A swinging arm's shaft carries a hub with two magnets. A magnetic sensor must see them near the ends of the swing. This part holds the sensor and lets its switching point be trimmed.

Datum: the shaft's axis and the front of the cheek plate it passes through. Angles are seen from the front, counter-clockwise from the right.
- Cheek: 27 mm radius, 6 mm thick, with a 16 mm bore. A pilot fills 5 mm of the bore from behind.
- M3 threads in the cheek at 20.5 mm radius, at 72° and 252°
- Shaft: 8 mm
- Hub: 15 mm radius, its back 5.5 mm in front of the cheek
- Sensor: 3 mm round, 24 mm long. It lies square to the radius at −45°, its axis 20 mm from the shaft's axis and 3.5 mm in front of the cheek.
- Trim: at least 8° each way, with a scale

Trimming means turning about the shaft, so the part is a ring centred in the cheek's own bore. A 15.9 mm spigot, 0.8 mm high, fits the last millimetre that the pilot leaves free. The ring is turned from 6061-T6, then milled and anodised; aluminium doesn't disturb the magnets' field.

It is 5 mm thick, which leaves 0.5 mm to the turning hub, and 54 mm across like the cheek. The 9 mm bore clears the shaft.

Two curved slots, 3.4 mm wide, let the M3 screws travel 9° each way. Nine marks on the rim, 3° apart from 88° to 112°, are the scale. Marks on the ring alone can't show the setting: they need a fixed line beside them, and the brief's cheek has none. The cheek's designer is therefore asked to engrave one in its front, which runs on upward past the ring: at 100°, from 27 to 30 mm radius, 0.3 mm deep like the marks. The middle mark stands at this line when the slots are centred on their screws.

The sensor lies in a straight groove 3.1 mm wide and 3 mm deep, open to the front, so it can be laid in and slid along. An M2 set screw from the rim clamps it.

The part in build123d (millimetres):

```python
"""Sensor ring. Holds the swing sensor beside the magnet hub; its slots trim the switching point."""

import math
from collections import namedtuple
from build123d import *

SENSOR_D = 3
CHEEK_R = 27
FLANGE_T = 5
FLANGE_BORE = 9
FLANGE_SPIGOT = 0.8
SLOT_R, SLOT_ANGLE, SLOT_SWEEP, SLOT_W = 20.5, 72, 18, 3.4
SWITCH_R = 20
SWITCH_ANGLE = -45
SWITCH_Z = 3.5
SWITCH_GROOVE = 3.1
PILOT_D = 16
PITCH = {2: 0.4, 2.5: 0.45, 3: 0.5, 4: 0.7, 5: 0.8, 6: 1, 7: 1, 12: 1.5, 16: 1.5}
TICK_DEEP = 0.3
TICK_ANGLE = 60
X, Y, Z = Vector(1, 0, 0), Vector(0, 1, 0), Vector(0, 0, 1)
CUT = Mode.SUBTRACT


def polar(r, angle, z=0):
    return Vector(r * math.cos(math.radians(angle)), r * math.sin(math.radians(angle)), z)


def facing(at, way, x=None):
    """A place whose z points along way."""
    return Plane(Vector(at), x_dir=x, z_dir=way).location


def across(axis, at):
    """The sketch plane square to an axis: (y, z) on x, (x, z) on y, (x, y) on z."""
    return {"x": Plane.YZ.offset(at), "y": Plane.XZ.offset(-at), "z": Plane.XY.offset(at)}[axis]


def prism(axis, span, corners, mode=Mode.ADD):
    """Sketches corners (u, v) or (u, v, radius) and extrudes them over span."""
    with BuildSketch(across(axis, span[0])) as sketch:
        Polygon(*[c[:2] for c in corners], align=None)
        for u, v, r in (c for c in corners if len(c) == 3):
            fillet(sketch.vertices().sort_by_distance((u, v, 0))[0], r)
    extrude(sketch.sketch, span[1] - span[0], dir={"x": X, "y": Y, "z": Z}[axis], mode=mode)


def arc_slots(axis, span, radius, angles, sweep, width):
    with BuildSketch(across(axis, span[0])) as sketch:
        for a in angles:
            with BuildLine(mode=Mode.PRIVATE):
                arc = CenterArc((0, 0), radius, a - sweep / 2, sweep)
            SlotArc(arc, width)
    extrude(sketch.sketch, span[1] - span[0], dir={"x": X, "y": Y, "z": Z}[axis], mode=CUT)


def turned(profile, mode=Mode.ADD, start=0, sweep=360):
    """Revolves (radius, z) points about z."""
    with BuildSketch(Plane.XZ.rotated((0, 0, start))) as sketch:
        Polygon(*profile, align=None)
    revolve(sketch.sketch, Axis.Z, sweep, mode=mode)


def engrave(lines, up, deep=TICK_DEEP, angle=TICK_ANGLE):
    """V grooves along lines on a face that looks along up, with the cutter's round ends."""
    high = deep + 0.2
    half = high * math.tan(math.radians(angle / 2))
    grooves = []
    for a, b in lines:
        run = Vector(b) - Vector(a)
        with BuildPart() as groove:
            prism("x", (0, run.length), [(0, -deep), (half, 0.2), (-half, 0.2)])
            turned([(0, -deep), (half, 0.2), (0, 0.2)], start=90, sweep=180)
            mirror(about=Plane.YZ.offset(run.length / 2))
        grooves.append(facing(a, up, run) * groove.part)
    add(grooves, mode=CUT)


Bore = namedtuple("Bore", "kind d at way depth through sink")


def tapped(d, at, way, depth, through=False):
    return Bore("tap", d, Vector(at), way, depth, through, None)


def pilot(hole):
    """Diameter and depth of the drill that goes before a tap or a reamer."""
    if hole.kind == "tap":
        return round(hole.d - PITCH[hole.d], 2), hole.depth + (0 if hole.through else 2 * PITCH[hole.d])
    if hole.kind == "ream":
        return round(hole.d - 0.2, 1) if hole.d < 13 else math.floor(4 * hole.d - 0.8) / 4, hole.depth + (0 if hole.through else 1)
    return hole.d, hole.depth


def drill(holes):
    """Cuts a table of holes."""
    cutters = []
    for hole in holes:
        d, depth = pilot(hole)
        side = [(hole.d / 2, 0)]
        if hole.sink:
            r, deep = hole.sink[0] / 2, hole.sink[1]
            side = [(r, 0), (r, deep), (hole.d / 2, deep)] if deep else [(r, 0), (hole.d / 2, r - hole.d / 2)]
        side.append((hole.d / 2, hole.depth))
        if depth > hole.depth:
            side += [(d / 2, hole.depth), (d / 2, depth)]
        with BuildPart() as cutter:
            turned([(0, 0), *side, (0, depth + (0 if hole.through else 0.3 * d))])
        cutters.append(facing(hole.at, hole.way) * cutter.part)
    for way in dict.fromkeys(tuple(hole.way) for hole in holes):
        add([c for c, hole in zip(cutters, holes) if tuple(hole.way) == way], mode=CUT)


SWITCH_SCREW = tapped(2, polar(CHEEK_R, SWITCH_ANGLE, SWITCH_Z - 0.5), -polar(1, SWITCH_ANGLE), CHEEK_R - SWITCH_R - SWITCH_GROOVE / 2, True)
FLANGE_TICKS = [(polar(CHEEK_R, a, 0.5), polar(CHEEK_R, a, 3.5 if a % 12 == 4 else 2.5)) for a in range(88, 113, 3)]
FLANGE_PROFILE = [(PILOT_D / 2 - 0.05, -FLANGE_SPIGOT), (PILOT_D / 2 - 0.05, 0), (CHEEK_R, 0), (CHEEK_R, FLANGE_T)]

with BuildPart() as p:
    turned([(FLANGE_BORE / 2, -FLANGE_SPIGOT), *FLANGE_PROFILE, (FLANGE_BORE / 2, FLANGE_T)])
    arc_slots("z", (0, FLANGE_T), SLOT_R, (SLOT_ANGLE, SLOT_ANGLE + 180), SLOT_SWEEP, SLOT_W)
    with BuildSketch(Plane.XY.offset(SWITCH_Z - SENSOR_D / 2)):
        with PolarLocations(SWITCH_R, 1, SWITCH_ANGLE):
            Rectangle(SWITCH_GROOVE, 2 * CHEEK_R)
    extrude(amount=FLANGE_T, mode=CUT)
    drill([SWITCH_SCREW])
    engrave(FLANGE_TICKS, Y)

result = p.part
```
